The right side of the quadcopter's electronics bay is open to grass. Close it with one cover that also carries lights; 2,000 a year.

From the middle of the board stack (x left, nose -y, z from the floor), the deck is at z 15 and the roof at z 35. Posts 5 mm thick stand at (-10, -45), (-10, 39) and (-12.5, 118), and the cover comes on from above before the roof. A sleeve 8.4 mm thick wraps the tail post up to z 30.3. Beside the cover the deck ends at y 44; behind that the bottom plate's top is at z 6. A video transmitter reaches x -16.8 from y 65 to 99, up to z 19, and the camera's cheek reaches x -16.5, back to y -61.8. A 2.2 mm screw rises through the deck at (-12.7, -59). A board's corners reach x -22.4 near y ±15, z 18.7 to 20.3, with motor wires leaving below them. A USB plug, 12.4 × 6.5 mm, enters at y 0, z 28. Straps 20 mm wide pass under the roof at y 9 and 82, down to z 33.6. Three light boards, 17 × 7 × 1 mm with 1.8 mm holes 12 mm apart, face outward at (y, z) (-29, 28.5), (56, 25.5) and, upright, (109.5, 19.4). The propeller sweeps to x -29.7.

A thin shell with many local features suits moulding, and ABS is light and takes knocks. The wall is 1.6 mm measured straight across the aircraft, which leaves 1.2 mm square to its steepest facets.

The posts hold the panel. Five eyes with 5.2 mm bores slide down them, two on each of the front and middle posts and one at the tail. One tab with a 1.7 mm pilot hole takes the screw from below, so it cannot lift.

The wall follows what lies behind it. It bulges to 25.6 mm from the centreline beside the board's corners, still clear of the propeller, and draws in to 17.4 mm at its narrowest. Beside the corners its lower edge rises to z 19.6, to let the motor wires out. Two notches, 22 mm wide and down to z 33.3, pass the straps. A 13 × 7 mm window admits the USB plug.

The light boards sit on pairs of 1.6 mm pegs, are glued there because their holes leave 0.2 mm of play, and shine through 1.3 mm slits. The lugs have 1° of draft. Their upright bores and the pilot hole lie across the mould's pull, so four sliding pins must form them. Bevelled plates stand up to 1.2 mm proud on the outside. Solid plates would make the wall up to 2.8 mm thick there, and it would sink as it cools. So each has a pocket behind it as deep as the plate is proud, which brings the wall back to 1.6 mm. A pocket as wide as its plate would leave as little as 0.4 mm of wall at the edge, so its sides slope with the plate's bevels, 1.6 mm behind them. Where the tail eye and two of the pegs meet these pockets, they run on to the floor.

The model, in FreeCAD:

```python
"""Right panel."""

import math

import FreeCAD as App
import Part
from FreeCAD import Vector

PLATE = 3
ARM = 6
BAY = 20
TOP_PLATE = 2
Z_BELLY = 3  # underside of the bottom plate
Z_ARM = Z_BELLY + PLATE
Z_MOTOR = Z_ARM + ARM
Z_DECK = Z_MOTOR + PLATE
Z_ROOF = Z_DECK + BAY
Z_TOP = Z_ROOF + TOP_PLATE
M2_PILOT = 1.7
FRONT_POST, MID_POST, TAIL_POST = (10, -45), (10, 39), (12.5, 118)
PANEL_SCREW = (12.7, -59)
POST_D = 5
PANEL_WALL, PANEL_LEVELS = 1.6, (21.5, 29, Z_ROOF)
PANEL_ROWS = [(-50, 18.2, 18.2, 18.2), (-46, 17.4, 17.4, 17.4), (-36, 17.4, 17.4, 17.4), (-18, 25.6, 21.6, 19.2), (-9, 23, 21.6, 21.6),
              (9, 23, 21.6, 21.6), (18, 25.6, 21.6, 19.2), (31, 17.4, 17.4, 17.4), (43, 17.4, 17.4, 17.4), (46, 18.8, 18.8, 18.8)]
PANEL_FRONT_X, PANEL_WAIST_X, PANEL_REAR_X = PANEL_ROWS[0][1], PANEL_ROWS[4][1], PANEL_ROWS[-1][1]
PANEL_OUTLINE = [(-63, 34.9), (-63, 29), (-67, 29), (-67, 24), (-63, 21.5), (-63, 15), (-33, 15), (-31, 19.6), (-15, 19.6), (-11, 15), (-8.5, 15),
                 (-8.5, 11.5), (-5.5, 8.5), (5.5, 8.5), (8.5, 11.5), (8.5, 15), (11, 15), (15, 19.6), (29, 19.6), (31, 15), (47, 15), (47, 6), (69, 6),
                 (69, 13), (91, 13), (91, 8), (93, 6), (120, 6), (125, 12), (126, 20), (134, 30), (134, 41), (127, 41), (123, 34.9), (95, 34.9),
                 (93, 33.3), (71, 33.3), (69, 34.9), (22, 34.9), (20, 33.3), (-2, 33.3), (-4, 34.9)]
ARMOUR, ARMOUR_BEVEL = 1.2, 30
POCKET_BACK = PANEL_WALL / math.sin(math.radians(ARMOUR_BEVEL))  # a pocket starts so far behind its plate, to leave a full wall at the bevels
PANEL_ARMOUR = [[(49, 6.5), (56.5, 6.5), (56.5, 11), (60.5, 15), (68.5, 15), (68.5, 31), (65, 31), (49, 16.5)],
                [(58, 6.5), (68.5, 6.5), (68.5, 13.5), (61, 13.5), (58, 10.5)],
                [(94, 15), (103, 15), (119.5, 30), (119.5, 34.4), (101, 34.4), (94, 26)],
                [(94, 6.5), (108.5, 6.5), (108.5, 13.5), (94, 13.5)],
                [(111.5, 6.5), (119.7, 6.5), (124.5, 12.2), (125.4, 20), (122.5, 20), (111.5, 11)],
                [(122, 28), (128.5, 24.5), (133.5, 30.2), (133.5, 40.5), (127.3, 40.5), (122, 32.5)]]
NOSE_ARMOUR = [(-62.5, 34.4), (-62.5, 22), (-58, 22), (-51, 26), (-51, 34.4)]
PANEL_SLITS = [((-34, 32.5), (-32, 29.5)), ((-30.7, 32.5), (-26, 25.5)), ((-26, 25.5), (-22, 25.5)), ((22.5, 31), (20, 25)), ((26.3, 32), (24.6, 28.5)),
               ((50.5, 21), (58.5, 28.3)), ((107, 16), (115.5, 23.7))]
NOSE_HOLE, NOSE_HOLE_D = (-56.5, 29), 2.5
SLIT, USB_WINDOW, USB_Z = 1.3, (13, 7), 28  # passes the 12.35 x 6.5 grip of a USB-C plug
BOSS_FACE, BOSS_Z, BOSS_CORNER, BOSS_PROUD = (16, 12.4), 15.2, 3, 2.4
EYE_D, EYE_HIGH, EYE_Z, TAB_D, DRAFT = 8, 3, 30.3, 5, 1
LIGHT_SEATS, LIGHT_X = [((-29, 28.5), 0), ((56, 25.5), 0), ((109.5, 19.4), -90)], 14  # y, z and turn of the light boards behind the slits
LIGHT_BOARD = (17, 7, 1)
LIGHT_PEGS = 12
PEG_D = 1.6
PEG_SEAT = 3
SIDES = (1, -1)
OUT = Vector(1, 0, 0)


def whole(half):
    """A symmetric outline from the half on the positive side of its first coordinate."""
    return [*half, *[(-x, y) for x, y in reversed(half)]]


def turned(origin, angle, u, v=0):
    """The point u along and v across a line that leaves origin at angle."""
    c, s = math.cos(math.radians(angle)), math.sin(math.radians(angle))
    return origin[0] + u * c - v * s, origin[1] + u * s + v * c


def shape(points, x=0):
    """A closed polygon of (y, z) points, lying across the x axis at x."""
    return Part.makePolygon([Vector(x, y, z) for y, z in [*points, points[0]]])


def inset(points, d):
    """A counter-clockwise polygon with its sides moved in by d."""
    moved = []
    for i, (y, z) in enumerate(points):
        before, after = points[i - 1], points[(i + 1) % len(points)]
        a, b = math.hypot(y - before[0], z - before[1]), math.hypot(after[0] - y, after[1] - z)
        n1 = (before[1] - z) / a, (y - before[0]) / a
        n2 = (z - after[1]) / b, (after[0] - y) / b
        k = d / (1 + n1[0] * n2[0] + n1[1] * n2[1])
        moved.append((y + k * (n1[0] + n2[0]), z + k * (n1[1] + n2[1])))
    return moved


def tapered(points, x, amount, taper):
    """A polygon at x, extruded along x by amount and narrowing by taper degrees."""
    end = inset(points, abs(amount) * math.tan(math.radians(taper)))
    return Part.makeLoft([shape(points, x), shape(end, x + amount)], True, True)


def rounded(points, radius):
    """The face within radius of a counter-clockwise convex polygon, or of a line between two points."""
    n = len(points)
    angles = []
    for i in range(n):
        p, q = points[i], points[(i + 1) % n]
        angles.append(math.degrees(math.atan2(q[1] - p[1], q[0] - p[0])))
    edges = []
    for i in range(n):
        p, q = points[i], points[(i + 1) % n]
        start = angles[i] - 90
        turn = (angles[(i + 1) % n] - angles[i]) % 360
        a = Vector(0, *turned(p, start, radius))
        b = Vector(0, *turned(q, start, radius))
        middle = Vector(0, *turned(q, start + turn / 2, radius))
        c = Vector(0, *turned(q, start + turn, radius))
        edges += [Part.LineSegment(a, b).toShape(), Part.Arc(b, middle, c).toShape()]
    return Part.Face(Part.Wire(edges))


def panel_skin(outer, inner, reach=0):
    """The faceted wall, from outer to inner below its outer face; it runs on past the panel's outline by reach."""
    rows = [(-70 - reach, *PANEL_ROWS[0][1:]), *PANEL_ROWS, (140 + reach, *PANEL_ROWS[-1][1:])]
    levels = [(-reach, 1), *zip(PANEL_LEVELS, (1, 2, 3)), (45 + reach, 3)]
    sections = []
    for z, k in levels:
        points = [Vector(r[k] - outer, r[0], z) for r in rows] + [Vector(r[k] - inner, r[0], z) for r in reversed(rows)]
        sections.append(Part.makePolygon([*points, points[0]]))
    return Part.makeLoft(sections, True, True)


def panel_lug(at, d, z, high):
    """A drafted lug that reaches in from the wall and ends round about at."""
    x, y = at
    bar = tapered([(y - d, z), (y + d, z), (y + d, z + high), (y - d, z + high)], PANEL_REAR_X, x - d - PANEL_REAR_X, DRAFT)
    left, right = turned(at, 92, d / 2), turned(at, -92, d / 2)
    end = Part.Arc(Vector(*left), Vector(*turned(at, 180, d / 2)), Vector(*right)).toShape()
    sides = Part.makePolygon([Vector(*p) for p in (right, turned(right, -2, 12), turned(left, 2, 12), left)])
    return bar.common(Part.Face(Part.Wire([end, *sides.Edges])).extrude(Vector(0, 0, Z_TOP)))


PANEL_EYES = [(FRONT_POST, EYE_Z), (FRONT_POST, Z_DECK + 1), (MID_POST, EYE_Z), (MID_POST, Z_DECK + 1), (TAIL_POST, EYE_Z)]
PANEL_PEGS = [turned(seat, angle, side * LIGHT_PEGS / 2) for seat, angle in LIGHT_SEATS for side in SIDES]


def panel_boss(inset):
    w, h, c = BOSS_FACE[0] / 2 - inset, BOSS_FACE[1] / 2 - inset, BOSS_CORNER - 0.6 * inset
    return [(y, BOSS_Z + z) for y, z in whole([(w - c, -h), (w, c - h), (w, h - c), (w - c, h)])]


def side_panel():
    # eyes for the standoffs, the screw tab and the light boards' pegs
    inside = [panel_lug(at, EYE_D, z, EYE_HIGH) for at, z in PANEL_EYES]
    inside.append(panel_lug(PANEL_SCREW, TAB_D, Z_DECK, 5))
    for y, z in PANEL_PEGS:
        peg_high = LIGHT_BOARD[2] + 0.5
        inside.append(Part.makeCone(PEG_SEAT / 2, PEG_SEAT / 2 + 0.25, 12, Vector(LIGHT_X, y, z), OUT))
        inside.append(Part.makeCylinder(PEG_D / 2, peg_high, Vector(LIGHT_X - peg_high, y, z), OUT))
    inside = inside[0].multiFuse(inside[1:])
    inside = inside.cut(panel_skin((PANEL_WALL - ARMOUR) / 2, -20))  # they end inside the wall, beyond the pockets' floors

    panel = panel_skin(0, PANEL_WALL).common(Part.Face(shape(PANEL_OUTLINE)).extrude(OUT * 40))
    plates, pockets = [], []
    for plate in PANEL_ARMOUR:
        plates.append(tapered(plate, PANEL_REAR_X, ARMOUR, ARMOUR_BEVEL))
        pockets.append(tapered(plate, PANEL_REAR_X - POCKET_BACK, POCKET_BACK - PANEL_WALL + ARMOUR, ARMOUR_BEVEL))  # the pocket behind it
    plates.append(tapered(NOSE_ARMOUR, PANEL_FRONT_X, ARMOUR / 2, ARMOUR_BEVEL))
    pockets.append(tapered(NOSE_ARMOUR, PANEL_FRONT_X - POCKET_BACK, POCKET_BACK - PANEL_WALL + ARMOUR / 2, ARMOUR_BEVEL))
    plates.append(tapered(panel_boss(0), PANEL_WAIST_X, BOSS_PROUD, 20))
    pockets.append(tapered(panel_boss(PANEL_WALL), PANEL_WAIST_X - PANEL_WALL, BOSS_PROUD, 20))
    panel = panel.multiFuse(plates).cut(pockets)

    corner = 1.8
    w, h = USB_WINDOW[0] / 2 - corner, USB_WINDOW[1] / 2 - corner
    openings = [rounded([(-w, USB_Z - h), (w, USB_Z - h), (w, USB_Z + h), (-w, USB_Z + h)], corner)]
    openings.append(Part.Face(Part.Wire(Part.makeCircle(NOSE_HOLE_D / 2, Vector(0, *NOSE_HOLE), OUT))))
    openings += [rounded([a, b], SLIT / 2) for a, b in PANEL_SLITS]
    panel = panel.cut(openings[0].multiFuse(openings[1:]).extrude(OUT * 40))

    panel = panel.multiFuse(inside.Solids)
    holes = [Part.makeCylinder(POST_D / 2 + 0.1, Z_TOP, Vector(*at)) for at in (FRONT_POST, MID_POST, TAIL_POST)]
    holes.append(Part.makeCylinder(M2_PILOT / 2, Z_TOP, Vector(*PANEL_SCREW)))
    return panel.cut(holes).removeSplitter()


result = side_panel().mirror(Vector(0, 0, 0), OUT)
Part.show(result)
```
